A backing hose is clamped to this outlet of a vacuum pump, with a KF16 flange to ISO 2861, and somebody may pull on the hose with 200 N across the outlet's axis. The outlet screws into an M14 × 1 port, tapped 17 mm deep in an aluminium casting, and seals on a 15 × 2 mm O-ring in a recess 19.4 mm across and 1.5 mm deep round the thread. From the port's flat face the pump's mounting flange overhangs for 33 mm, only 14 mm above the outlet's axis, and the joint may stand out 64 mm at most; the passage should stay 10 mm wide, and 1,000 outlets are needed a year. The outlet is screwed in before the mounting flange is fitted; until then only the casting's own rim overhangs, at the same height, for 16.5 mm.

A KF16 flange has a radius of 15 mm, which doesn't fit under an overhang at 14 mm. The stub is therefore 48 mm long: the flange's sloping back begins 43 mm out, and the clamp closes beyond the overhang.

It is turned in one piece from 304 stainless steel, with a 10 mm bore right through. The end has the standard's 17.2 mm recess for a centring ring, a 3 mm rim and a 15° back.

A 23 mm collar covers the O-ring's recess and stops on the casting, so the seal is always squeezed by the same 24%. Two flats, 16 mm apart on the 18 mm tube, take a spanner. They begin 25 mm out, clear of the casting's rim, but a spanner can't swing round under the mounting flange, so the outlet must be tightened before that flange goes on.

The weak spot is the thread's relief behind the collar, 12.5 mm outside and 10 mm inside. The pull gives 200 N × 49 mm / 113 mm³ = 87 MPa there, under half the steel's yield strength. Steel also resists scratches on the sealing face when hoses are changed.

CAD program (FreeCAD, mm):

```python
"""Exhaust stub."""

import FreeCAD as App
import Part
from FreeCAD import Vector
from math import radians, tan

RELIEF_W, RELIEF_H = 2, 0.75  # thread run-outs
PORT_D = 14
KF_R, KF_RIM, KF_TAPER, KF_RECESS_R, KF_RECESS_H = 15, 3, 15, 8.6, 2.5
STUB_L, STUB_R, STUB_BORE, STUB_THREAD = 48, 9, 10, 17
STUB_COLLAR_R, STUB_COLLAR_H, STUB_AF, STUB_FLAT_Z, STUB_FLAT_W = 11.5, 3, 16, 30, 10


def turned(profile):
    """The solid that an (r, z) outline sweeps about the z axis."""
    points = [Vector(r, 0, z) for r, z in profile]
    face = Part.Face(Part.makePolygon(points + points[:1]))
    return face.revolve(Vector(0, 0, 0), Vector(0, 0, 1), 360)


def threaded_end(m, tip, shoulder):
    """Outline of a male thread from its chamfered tip to the relief at its shoulder."""
    way, root = (1 if shoulder > tip else -1), m / 2 - RELIEF_H
    relief = shoulder - way * RELIEF_W
    return [(root, tip), (m / 2, tip + way * RELIEF_H), (m / 2, relief), (root, relief), (root, shoulder)]


KF_BACK_Z = STUB_L - KF_RIM - (KF_R - STUB_R) * tan(radians(KF_TAPER))

stub = turned([
    (0, -STUB_THREAD), *threaded_end(PORT_D, -STUB_THREAD, 0), (STUB_COLLAR_R, 0), (STUB_COLLAR_R, STUB_COLLAR_H),
    (STUB_R, STUB_COLLAR_H), (STUB_R, KF_BACK_Z), (KF_R, STUB_L - KF_RIM), (KF_R, STUB_L), (0, STUB_L)])

# bore, and recess for the KF16 centring ring
stub = stub.cut(Part.makeCylinder(STUB_BORE / 2, STUB_L + STUB_THREAD + 2, Vector(0, 0, -STUB_THREAD - 1)))
stub = stub.cut(Part.makeCylinder(KF_RECESS_R, KF_RECESS_H + 1, Vector(0, 0, STUB_L - KF_RECESS_H)))

for x in (STUB_AF / 2, -STUB_AF / 2 - STUB_R):  # spanner flats
    corner = Vector(x, -STUB_AF / 2, STUB_FLAT_Z - STUB_FLAT_W / 2)
    stub = stub.cut(Part.makeBox(STUB_R, STUB_AF, STUB_FLAT_W, corner))

result = stub
Part.show(result)
```
